On a robot's vacuum tool, two of these hold the plate with the suction cups away from the tool plate. Datum: the tool plate's outer face.

The tool plate is 8 mm thick and the cup plate 5 mm; both have holes for M6 screws, 72 mm apart. A camera's ring light beside the columns reaches 94 mm out from the datum. The cup plate must clear it by at least 15 mm, but every extra millimetre adds to the load on the wrist. The cups end 67 mm beyond the cup plate's near face.

At the cups the pair carries 3.3 kg in any direction; count 65 N with braking. Dry room, frequent tool changes by students. 60 columns a year.

A length of 112 mm puts the cup plate 18 mm past the ring light, and I stop there to spare the wrist.

With the tool level, 65 N acts 112 + 67 = 179 mm from the tool plate, which is 11.6 N m, or 5.8 N m for each column. A 16 mm round bar with an M6 thread in its end has 394 mm³, so it sees 15 MPa. The diameter is there for the end faces: they sit flat on the plates and give the screw an 8 mm lever. The screw then takes 5.8 / 0.008 = 730 N, well within an M6.

The bar is 6061-T6, sawn a little long, faced square to 112 mm in a lathe, since a sawn end would not sit flat, tapped M6 × 14 deep at both ends in a jig, and anodised. Both ends are alike, so it cannot be fitted the wrong way round.

The part in CadQuery (millimetres):

```python
"""Tool column."""

import cadquery as cq

PITCH = {2.5: 0.45, 3: 0.5, 4: 0.7, 5: 0.8, 6: 1, 8: 1.25, 10: 1.5, 22: 1}  # metric coarse, and the fine thread of a push button
CORE = {2.5: 2.05, 3: 2.5, 4: 3.3, 5: 4.2, 6: 5, 8: 6.8, 10: 8.5}  # tap drills

COLUMN_L = 112
ROD_D = 16


def end_tap(body, end, thread, depth):
    """A thread stands at its major diameter, with the tap drill's hole beyond it."""
    return (
        body.faces(end)
        .workplane(origin=(0, 0, 0))
        .cboreHole(CORE[thread], thread, depth, depth + 2 * PITCH[thread])
    )


length = COLUMN_L
thread = 6

bar = cq.Workplane("XY").circle(ROD_D / 2).extrude(length)
for end in ("<Z", ">Z"):
    bar = end_tap(bar, end, thread, 14)

result = bar
```
